- Closes one end of an electric parallel gripper and holds the ends of its guide bars and spindle. The gripper needs one at each end.
- Datum: the gripper's top face, at its middle. The base is 8 mm thick and 60 mm wide, and its end faces lie 78 mm from the middle.
- Two guide bars, 10 mm in diameter and 165.5 mm long, lie 68 mm below the top, 22 mm either side of the centre. They must not wander out.
- The spindle runs between them on 6 mm journals in a flanged bush, 8 mm outside. A 3 mm hexagon key must reach its end from outside.
- A cover encloses everything: its floor's inside is 88.5 mm below the top, its end walls 87.5 mm from the middle. It needs fixing points.
- Load: a 6 kg part, and up to 100 N along the spindle in a bump.
- Workshop air with some coolant mist. 200 a year.

The cheek is a plain 8 mm plate of 6061, 60 mm wide and 88.5 mm high, milled from bar. All its holes are symmetrical about the centreline, so one part serves both ends.

The guide bars sit in blind holes 5 mm deep. Between two cheeks that gives 166 mm for bars of 165.5 mm: they are captive without screws or clips. The hole for the spindle's bush goes right through, which lets the key in.

Two countersunk M3 screws, 40 mm apart and 4 mm below the top, hold the cheek to the end of the base. Their heads lie flush, as the cover's wall is only 1.5 mm away. A 100 N bump acts 68 mm below the top edge, so each screw sees 100 x 68 / 4 / 2 = 850 N, less than its preload. An M3 thread in the lower edge takes the cover and ties the cheek's free end to it.

The part in build123d (millimetres):

```python
"""Gripper cheek."""

from build123d import *

PITCH = {3: 0.5, 4: 0.7, 5: 0.8, 6: 1.0, 8: 1.25, 10: 1.5}
CLEAR = {3: 3.4, 4: 4.5, 5: 5.5, 6: 6.6, 8: 9.0, 10: 11.0}
SUNK = 2.24  # ISO 10642: head over thread diameter
GRIP_H = 90
COVER_T = 1.5
GRIP_PLATE, CHEEK_X, GRIP_INNER_W = 8, 86, 60
CHEEK_IN, CHEEK_LOW = CHEEK_X - GRIP_PLATE, COVER_T - GRIP_H
CHEEK_SCREWS = [(y, -GRIP_PLATE / 2) for y in (-20, 20)]
SPINDLE_Z = -68
JOURNAL_D = 6
GUIDE_Y = 22
GUIDE_D = 10
GUIDE_SEAT = 5
DOWN = (Align.CENTER, Align.CENTER, Align.MAX)


def under(z):
    """The plane at height z, looking down, with x as it is seen from above and y reversed."""
    return Plane((0, 0, z), x_dir=(1, 0, 0), z_dir=(0, 0, -1))


def flipped(points):
    return [(x, -y) for x, y in points]


def block(x0, x1, y0, y1, z0, z1, mode=Mode.ADD):
    with Locations(((x0 + x1) / 2, (y0 + y1) / 2, (z0 + z1) / 2)):
        Box(abs(x1 - x0), abs(y1 - y0), abs(z1 - z0), mode=mode)


def spots(plane, points):
    """Places on one plane or on each of several."""
    return [Location(p) * Pos(*point) for p in (plane if isinstance(plane, list) else [plane]) for point in points]


def holes(plane, points, d, depth):
    with Locations(*spots(plane, points)):
        Cylinder(d / 2, depth, align=DOWN, mode=Mode.SUBTRACT)


def tapped(plane, points, m, depth):
    """Blind threads, drilled three pitches deeper."""
    holes(plane, points, m, depth)
    holes(plane, points, round(m - PITCH[m] + 0.001, 1), depth + 3 * PITCH[m])


def countersunk(plane, points, m, depth, sunk=0):
    """For heads that lie on the plane, or sunk below it."""
    holes(plane, points, CLEAR[m], depth)
    with Locations(*spots(plane, points)), Locations((0, 0, 0.1)):
        Cone(m / 2, SUNK * m / 2 + sunk + 0.1, (SUNK - 1) * m / 2 + sunk + 0.1, align=DOWN, mode=Mode.SUBTRACT)


def across(x, z=0):
    """The plane square to x: its own x is the y axis and its own y is up."""
    return Plane((x, 0, z), x_dir=(0, 1, 0), z_dir=(1, 0, 0))


GUIDES = [(-GUIDE_Y, SPINDLE_Z), (GUIDE_Y, SPINDLE_Z)]


def cover_screws():
    return [(s * (CHEEK_X - GRIP_PLATE / 2), 0) for s in (-1, 1)]


face = across(CHEEK_X)
with BuildPart() as part:
    block(CHEEK_IN, CHEEK_X, -GRIP_INNER_W / 2, GRIP_INNER_W / 2, CHEEK_LOW, 0)
    holes(across(CHEEK_IN).reverse(), flipped(GUIDES), GUIDE_D, GUIDE_SEAT)
    holes(face, [(0, SPINDLE_Z)], JOURNAL_D + 2, GRIP_PLATE)
    countersunk(face, CHEEK_SCREWS, 3, GRIP_PLATE)
    tapped(under(CHEEK_LOW), cover_screws()[1:], 3, 6)

result = part.part
```
